- A removable cap for the round boss on top of a shoulder hook, on a frame that a person wears.
- Datum: centre of the boss's flat top, y from front to back.
- The boss is 35 mm across. It has two M3 threads, 6 deep, at y = +11 and y = -11.
- The shoulder bears on the hook from below, so this part carries no working load, only knocks and handling.
- It sits beside the wearer's neck: nothing may stand up or catch hair and clothes.
- Free space above; indoors.
- Two in each product, 400 a year.

Nothing loads this cap, so light nylon does, powder printed flat with the screw side up.

It is a disc 35 mm across, flush with the boss. A 38 mm disc would hide the boss's edge, but it would stand out 1.5 mm all round, and hair or cloth could catch under that lip. Two countersunk M3 screws, 22 mm apart, keep the heads flush beside the neck. A thickness of 4 mm leaves about 2.1 mm of nylon under the 1.86 mm deep heads, and an M3 x 8 screw then has 4 mm in the thread. The upper rim has a 0.5 mm chamfer, so there is no sharp edge in the open. The lower rim is square and lies on the boss, as a chamfer there would leave a groove.

The part in CadQuery (millimetres):

```python
"""Crown plate."""

import cadquery as cq

CLEAR = {2: 2.2, 3: 3.4, 4: 4.5}
CROWN_D = 35  # as the boss, so that no lip stands out
CROWN_T = 4
CROWN_SPOTS = [(0, -11), (0, 11)]

plate = (
    cq.Workplane("XY")
    .circle(CROWN_D / 2)
    .extrude(CROWN_T)
    .faces(">Z")
    .edges()
    .chamfer(0.5)  # the lower rim stays square, to leave no groove on the boss
    .faces(">Z")
    .workplane(origin=(0, 0, CROWN_T))
    .pushPoints(CROWN_SPOTS)
    .cskHole(CLEAR[3], 2 * 3.36, 90)
)

result = plate
```
